- Insulating pin carrier in the M23 connector of a 600 V motor. Lengths run from the barrel's inner end toward the plug.
- Barrel bores: 18.6 mm up to 6.4, 17.3 up to 9.5, 16.4 up to 11, then 18.4 to the mouth at 23.5. The insert must not come out at the mouth.
- An O-ring, 17 × 1 mm, seals it in the first bore.
- Contacts, put in from behind: four of 2 mm (body 2.6), one central and three at 5 mm radius at 210, 270 and 330 degrees; four of 1 mm (body 1.8) at 5 mm radius at 36, 72, 108 and 144 degrees. Tips at 19 mm, the central earth pin at 20.5. The bodies end at 7.2 mm.
- A 2 mm retainer lies behind it, with two 1.6 mm pegs at 5 mm radius, 6 and 174 degrees.
- The plug's nose enters a 14.1 mm bore and needs a 2 mm wide key at 90 degrees, 6.1 mm from the axis, that aligns it before the outer pins meet.
- 20,000 a year.

Live pins stand 5 mm from an earthed one, so this is a flame-retardant PA6 with 30 % glass, injection moulded with all its holes cored from behind.

The outside follows the barrel's steps with 0.2 mm play. The step at 9.5 mm stops it from leaving through the mouth. The first step ends 1.4 mm short of the barrel's, and that gap is the O-ring's gland.

The pins stand in a floor at 11 mm. Grooves 1.2 mm wide and 3 mm deep run round the earth pin and between groups of outer pins. On its way to the earth pin, leakage current must go down and up again, which adds 6 mm to its path. Between two phase pins it can pass the groove's end along the shroud's wall, so there the path grows only from 3 to 5.9 mm. In the closed, sealed connector (pollution degree 2) that is enough for 600 V if the PA6 has a CTI of at least 400, which asks for 4.5 mm; a lower grade would need 6.3 mm.

A shroud reaches from the floor to 23 mm, 4 mm beyond the outer pins. The key inside it runs up to that mouth, so the plug is turned right before any outer pin meets its socket. Each contact hole narrows toward the front, so that its core pulls out rearward.

CAD program (FreeCAD, mm):

```python
"""Contact insert."""

import math
import FreeCAD as App
import Part
from FreeCAD import Vector

LEAD = 0.5
DRAFT, INSERT_DRAFT = 1, 0.6
BARREL_L = 23.5
BARREL_D = 21
BARREL_BORES = [(18.6, 6.4), (17.3, 9.5), (16.4, 11), (18.4, BARREL_L)]  # diameter, up to
INSERT_PLAY = 0.2
INSERT_GLAND = 1.4
INSERT_FLOOR = 4.5
SHROUD_BORE = 14.1
SHROUD_H = 12
CODING_W, CODING_AT = 2, 6.1  # the key in the shroud, which turns the plug right 4 mm before it meets the outer pins
MOAT_W, MOAT_H, MOAT_ANGLES = 1.2, 3, (3, 177, 240, 300)  # grooves between the pins, for creepage
RETAINER_T = 2
DOWEL_D = 1.6
DOWEL_ANGLES = (6, 174)
POWER_PIN = (2, 2.6)
SIGNAL_PIN = (1, 1.8)
CONTACT_R = 5
CONTACT_SUNK = 3.8
CONTACT_PLAY = 0.1
POWER_ANGLES, SIGNAL_ANGLES = (210, 270, 330), (36, 72, 108, 144)
SLOPE, INSERT_SLOPE = math.tan(math.radians(DRAFT)), math.tan(math.radians(INSERT_DRAFT))


def polar(r, angle):
    return r * math.cos(math.radians(angle)), r * math.sin(math.radians(angle))


def shape(corners):
    """A polygon."""
    points = [Vector(*c) for c in corners]
    return Part.Face(Part.makePolygon(points + points[:1]))


def both_sides(half):
    return [*half, *[(-x, *rest) for x, *rest in half[::-1]]]


POWER_PLACES = [*[polar(CONTACT_R, a) for a in POWER_ANGLES], (0, 0)]  # U, V, W, earth
SIGNAL_PLACES = [polar(CONTACT_R, a) for a in SIGNAL_ANGLES]  # spare, encoder +, encoder -, spare
DOWEL_PLACES = [(*polar(CONTACT_R, a), RETAINER_T) for a in DOWEL_ANGLES]
INSERT_L = BARREL_BORES[2][1]
CONTACT_SIZES = ((POWER_PLACES, POWER_PIN), (SIGNAL_PLACES, SIGNAL_PIN))


def insert_holes():
    """Cored from behind: a stepped hole for each contact, and the seats of the retainer's pegs."""
    body_l, seat_l = INSERT_L - CONTACT_SUNK + CONTACT_PLAY - RETAINER_T, INSERT_L - INSERT_FLOOR - RETAINER_T
    holes = []
    for places, (pin, body) in CONTACT_SIZES:
        for x, y in places:
            place = Vector(x, y, RETAINER_T)
            holes.append(Part.makeCone((body + CONTACT_PLAY) / 2 + body_l * INSERT_SLOPE, (body + CONTACT_PLAY) / 2, body_l, place))
            holes.append(Part.makeCone(pin / 2 + CONTACT_PLAY + (INSERT_L - RETAINER_T) * INSERT_SLOPE, pin / 2 + CONTACT_PLAY, INSERT_L - RETAINER_T, place))
    for place in DOWEL_PLACES:
        holes.append(Part.makeCone((DOWEL_D + INSERT_PLAY) / 2, (DOWEL_D + INSERT_PLAY) / 2 - seat_l * SLOPE, seat_l, Vector(*place)))
    return holes[0].multiFuse(holes[1:]).removeSplitter()


def make_contact_insert():
    """Stepped to suit the barrel. The plug's insert enters a keyed shroud; grooves in the floor make at least 5.9 mm of creepage from each power pin to the other pins."""
    steps = []
    start = RETAINER_T
    for (d, end), less in zip(BARREL_BORES[:3], (INSERT_GLAND, 0, -SHROUD_H)):
        height = end - less - start
        steps.append(Part.makeCone((d - INSERT_PLAY) / 2, (d - INSERT_PLAY) / 2 - height * INSERT_SLOPE, height, Vector(0, 0, start)))
        start = end - less
    body = steps[0].multiFuse(steps[1:]).removeSplitter()

    moat_z = INSERT_L - MOAT_H
    base = Vector(0, 0, moat_z)
    shroud = Part.makeCone(SHROUD_BORE / 2, SHROUD_BORE / 2 + (MOAT_H + SHROUD_H) * INSERT_SLOPE, MOAT_H + SHROUD_H, base)

    # the floor that stands between the grooves
    widening = MOAT_H * SLOPE
    outer_r, inner_r = (CONTACT_R + MOAT_W) / 2, (CONTACT_R - MOAT_W) / 2
    moats = [Part.makeCone(outer_r, outer_r + widening, MOAT_H, base)]
    groove = shape([
        (0, -MOAT_W / 2, moat_z),
        (0, MOAT_W / 2, moat_z),
        (0, MOAT_W / 2 + widening, INSERT_L),
        (0, -MOAT_W / 2 - widening, INSERT_L),
    ]).extrude(Vector(BARREL_D, 0, 0))
    for angle in MOAT_ANGLES:
        moats.append(groove.rotated(Vector(0, 0, 0), Vector(0, 0, 1), angle))
    floor = Part.makeCylinder(BARREL_D / 2, MOAT_H, base).cut(moats)
    floor = floor.fuse(Part.makeCone(inner_r, inner_r - widening, MOAT_H, base))
    shroud = shroud.cut(floor)

    key = [(CODING_W / 2, 0, INSERT_L), (CODING_W / 2 - SHROUD_H * INSERT_SLOPE, 0, start - 1), (CODING_W / 2 - LEAD, 0, start)]
    coding = shape(both_sides(key)).extrude(Vector(0, BARREL_D, 0))
    coding = coding.cut(shape([
        (-CODING_W, 0, INSERT_L),
        (-CODING_W, CODING_AT, INSERT_L),
        (-CODING_W, CODING_AT + SHROUD_H * INSERT_SLOPE, start),
        (-CODING_W, 0, start),
    ]).extrude(Vector(2 * CODING_W, 0, 0)))
    shroud = shroud.cut(coding)

    return body.cut(shroud).cut(insert_holes()).removeSplitter()


result = make_contact_insert()
Part.show(result)
```
